- Carries two rest fingers that set the height of a busbar in front of a bending die. It rides on the die.
- Datum: the ram's axis, on the vertical line through the die's side screws.
- Die: sides 74 mm apart. On each side, an M8 knob stud 31 mm above the axis, with a 20 mm clamping shoulder, and an M8 guide screw 60 mm above.
- Fingers: one on each side on an M6 screw, 65 mm below the axis at the lowest setting. Each hooks behind its support 10.15 mm from the screw's centre. At the lowest setting each folds up 81 degrees about its screw, and the hook passes under the support's end.
- Motion: 68 mm upward, with a stop at each end; both sides must rise together.
- Room: frame 44.4 mm wide up to 115 mm above the axis; feet 81 mm below it; a screw end 14 mm behind the datum line; on one side of the die, a scale 0.8 mm thick that starts 11 mm in front of that line; stowed top at most 165 mm above.
- Load: 100 N of bar.
- 3,000 a year.

Both fingers have to rise as one, so the two sides are joined over the top of the frame: an inverted U of 20 x 5 mm mild steel. The strip is laser cut, pressed round a U die with 5 mm inside radii, then tumbled and blackened. The M6 holes are drilled after pressing so that they line up.

The legs stand 74.6 mm apart inside, 0.3 mm off the die on each side, and the knobs pull them in to grip by friction. One slot in each leg, 8.5 mm wide, runs over both the stud and the guide screw. Two points in a slot keep the leg upright. The slot's top end rests on the guide screw at the lowest setting, and its bottom end meets the stud after 68 mm, so no separate stops are needed.

The 20 mm width gives the finger's hook its edge to bear on. The top is 129 mm above the axis, and its underside clears the frame by 9 mm.

CAD program (OpenSCAD, mm):

```openscad
// Bracket. An inverted U; the finger screws lie on z = 0.
// BRACKET_TOP, KNOB_Z, GUIDE_Z and FINGER_Z are heights above the bench at the lowest setting; the ram's axis is at 135.

$fn = 96;

DIE_W = 74;
LEG_W = 20;
LEG_T = 5;
LEG_R = 5;
LEG_PLAY = 0.3;
BRACKET_TOP = 264;
LEG_X = DIE_W / 2 + LEG_PLAY + LEG_T;
KNOB_Z = 166;
GUIDE_Z = 195;
FINGER_Z = 70;
SLOT_W = 8.5;
LIFT = 68;
SLOT_TOP = GUIDE_Z - FINGER_Z - (SLOT_W - 8) / 2;
SLOT_LOW = KNOB_Z - LIFT - FINGER_Z + (SLOT_W - 8) / 2;

height = BRACKET_TOP - FINGER_Z;
eps = 0.01;

module rounded_rectangle(w, h, r) {
    offset(r = r) square([w - 2 * r, h - 2 * r], center = true);
}

// Front view: a closed frame, of which the upper half is the U
module front() {
    difference() {
        rounded_rectangle(2 * LEG_X, 2 * height, LEG_R + LEG_T);
        rounded_rectangle(2 * (LEG_X - LEG_T), 2 * (height - LEG_T), LEG_R);
    }
}

// Side view: round leg ends, with the screw hole and the slot
module side() {
    difference() {
        union() {
            translate([-LEG_W / 2, 0]) square([LEG_W, height + eps]);
            circle(d = LEG_W);
        }
        circle(r = 3);
        hull()
            for (z = [SLOT_LOW, SLOT_TOP])
                translate([0, z]) circle(d = SLOT_W);
    }
}

intersection() {
    rotate([90, 0, 0])
        linear_extrude(LEG_W + 2 * eps, center = true) front();
    rotate([90, 0, 90])
        linear_extrude(2 * (LEG_X + eps), center = true) side();
}
```
